Where a thruster's plastic foot, 20 mm thick, is screwed under a plastic deck of 30 mm, the clamping force of each M10 screw must bypass the plastic, which creeps. The screw passes a steel strip under the foot and ends in a 12 mm steel nut strip let in flush with the deck's top; both strips are 20 mm wide, and the screw's axis is 11 mm from the foot's edge. Each screw is tightened to 12 kN, of which the thrust takes up to 1.9 kN, all in sea water, and 160 pieces are needed a year.

The piece is a strut between two steel strips, so a length of 316 tube, sawn square, does the job. Its length is 20 + 30 − 12 = 38 mm: the plastic that lies between the strips.

The bore is 11 mm, a normal clearance for M10. The outside is 16 mm. That leaves a 2.5 mm wall with 106 mm² of steel, and 12,000 / 106 = 113 MPa against a yield of 205. A larger sleeve would thin the foot's edge further: beside a 16.2 mm hole only 2.9 mm of plastic is left there.

Because the sleeve fits closely in foot and deck, it also locates the thruster sideways, as a dowel would.

CAD program (build123d, mm):

```python
"""Foot sleeve."""

from build123d import *

NZ = (0, 0, -1)
DECK_T = 30
FOOT_T = 20
FOOT_SLEEVE = (16, 2.5)
NUT_STRIP_T = 12


def at(point, out, x=None):
    """A place on a face: its z points out of the work."""
    return Plane(origin=point, x_dir=x, z_dir=out).location


def peg(places, d, height):
    with Locations(*places):
        Cylinder(d / 2, height, align=(Align.CENTER, Align.CENTER, Align.MIN))


def drilled(places, d, depth, above=0):
    with Locations(*[p * Pos(0, 0, above) for p in places]):
        Cylinder(d / 2, depth + above, align=(Align.CENTER, Align.CENTER, Align.MAX), mode=Mode.SUBTRACT)


HERE = Location()


def sleeve(d, wall, length):
    with BuildPart() as p:
        peg([HERE], d, length)
        drilled([at((0, 0, 0), NZ)], d - 2 * wall, length)
    return p.part


result = sleeve(*FOOT_SLEEVE, FOOT_T + DECK_T - NUT_STRIP_T)
```
